- Job: the flat seat for a spray robot, on a welded floor frame.
- Datum: centre of the upper face; x right, y forward, mm.
- Robot base above: 360 square flange; M16 bolts on a 300 square, reaching 19 deep; Ø10 dowels at (−165, 90) and (165, −90); an O-ring of Ø320 seals on the face.
- Breather M12 × 1.5, from below, at (0, −60).
- Frame below: four corner pads with Ø12 holes at (±135, ±180) and (±180, ±135). The legs are open tubes, 516 over their outsides, ending 1 below the pads.
- Loads: 145 kg; 6.2 kN m tilting in any direction, or 3.7 kN m twisting, when an axis hits its stop.
- Room: inside the feet, 630 square.
- Glaze mist and daily hosing. 300 a year.

The robot needs a flat face, and welding would pull a plate out of true. So I cut S235 plate of 25 mm, face it loose to 23 mm and screw it to the pads. The pads are welded and don't lie level, so they are shimmed to within 0.1 mm before the screws are tightened; otherwise the screws would bend the plate.

Tilting over a corner is worst and loads one M16 with 6,200 / 0.424 = 14.6 kN. The bolts thread straight into the plate, so no nuts have to be held from below. Eight M10 holes from underneath match the pads and take up to 6.8 kN each. They are blind: drilled 19.6 mm deep with the point, they leave 3.4 mm of closed metal under the upper face, where wet glaze lies.

At 530 mm square the plate overhangs the frame by 7 mm all round and covers the open leg tubes. They end 1 mm below it, so liquid gasket fills that gap and keeps the hose's water out. Dowel holes are reamed for a press fit. The breather's thread goes right through. Paint keeps rust off.

The model, in FreeCAD:

```python
"""Stand top. The origin is the centre of the lower face; the upper face, the brief's datum, is at z = 23."""

import math
import FreeCAD as App
import Part
from FreeCAD import Vector


def corners(width, height):
    return [(a * width / 2, b * height / 2) for a, b in ((1, -1), (1, 1), (-1, 1), (-1, -1))]


PITCH = 1.5  # M10
DRILL_POINT = 140
TIGHT = 0.02  # off the hole that holds a dowel
STAND_TOP = 530
STAND_PLATE = 23
STAND_PAD_SPOTS = [(63, 18), (18, 63)]  # from the frame's inner corner
TUBE = 60
LEG_PITCH = 456
RAIL_LENGTH = LEG_PITCH - TUBE
BASE_BOLTS = corners(300, 300)
BASE_DOWELS = [(-165, 90), (165, -90)]  # the base takes one in a hole and one in a slot
DRAIN_SPOT = (0, -60)  # in the stand's top, under the base


def through_holes(spots, d):
    return [Part.makeCylinder(d / 2, STAND_PLATE + 2, Vector(x, y, -1)) for x, y in spots]


def tapped_holes(spots, d, depth):
    """Blind tapped holes that enter at the lower face, with the drill's point beyond the thread."""
    drill = d - PITCH
    drilled = depth + 3 * PITCH
    point = drill / 2 / math.tan(math.radians(DRILL_POINT / 2))
    profile = [(0, -1), (d / 2, -1), (d / 2, depth), (drill / 2, depth), (drill / 2, drilled), (0, drilled + point), (0, -1)]
    face = Part.Face(Part.makePolygon([Vector(r, 0, z) for r, z in profile]))
    tool = face.revolve(Vector(0, 0, 0), Vector(0, 0, 1), 360)
    return [tool.translated(Vector(x, y, 0)) for x, y in spots]


STAND_TOP_SPOTS = [p for u, v in STAND_PAD_SPOTS for p in corners(RAIL_LENGTH - 2 * u, RAIL_LENGTH - 2 * v)]

plate = Part.makeBox(STAND_TOP, STAND_TOP, STAND_PLATE, Vector(-STAND_TOP / 2, -STAND_TOP / 2, 0))
plate = plate.makeFillet(4, [e for e in plate.Edges if abs(e.Length - STAND_PLATE) < 1e-6])

holes = through_holes(BASE_BOLTS, 16)
holes += through_holes(BASE_DOWELS, 10 - TIGHT)
holes += through_holes([DRAIN_SPOT], 12)
holes += tapped_holes(STAND_TOP_SPOTS, 10, 13.5)

result = plate.cut(holes)
Part.show(result)
```
